Six identical feet hold a chiller's coolant tank above its shelf, with insulation between the two.

- The tank's floor is 2 mm stainless steel 304. Its underside lies 20 mm above the shelf.
- Foam fills that gap and must not carry the tank. It has a 24 mm hole for each foot.
- Four of the feet each take an M6 × 12 bolt from below, on the foot's axis, through 5 mm of sheet steel.
- The full tank weighs about 75 kg. An earthquake pushes its lid sideways with 450 N, 350 mm above the shelf, and the bolted feet stand 215 mm apart that way. One foot may therefore see 520 N of push or, if the tank's weight isn't counted, 370 N of pull.
- The tank may be at 15 °C, so expect condensation.
- Quantity: 2,400 a year.

The foot is a spacer and a nut in one: a round post 20 mm long, which is the foam's thickness, so the tank rests on steel. It is turned from stainless steel 304, which welds to the tank's floor and stands the damp.

An M6 thread runs right through. After 5 mm of sheet, the bolt enters 7 mm, more than its own diameter, and can't reach the tank's floor. The two feet without bolts are the same piece, so there is only one part to make and store. Both ends have the same 0.5 mm chamfer, and either may be welded upward.

The 20 mm diameter is there for the thin floor. It gives a weld 63 mm long, so a pull of 370 N loads it with only 6 N/mm. The push barely stresses the post: 520 N / 286 mm² = 1.8 MPa. The foam's hole clears it by 2 mm all round.

CAD program (build123d, mm):

```python
"""Tank foot."""

from build123d import *

M6 = (6, 1)
LEAD_IN = 0.5
FOAM = 20
FOOT_D = 20


def contour(*profile):
    """A face through these points; a third number rounds that corner or, if negative, chamfers it."""
    with BuildSketch(mode=Mode.PRIVATE) as face:
        Polygon(*(point[:2] for point in profile), align=None)
        for u, v, size in (point for point in profile if len(point) == 3):
            (fillet if size > 0 else chamfer)(face.vertices().sort_by_distance((u, v, 0))[0], abs(size))
    return face.sketch


def turned(*profile, mode=Mode.ADD):
    """Revolves a contour of (radius, height) points about z."""
    revolve(Plane.XZ * contour(*profile), Axis.Z, mode=mode)


outer = FOOT_D
inner = M6[0]
length = FOAM
lead = LEAD_IN

with BuildPart() as piece:
    turned((inner / 2, 0), (outer / 2, 0, -lead), (outer / 2, length, -lead), (inner / 2, length))

result = piece.part
```
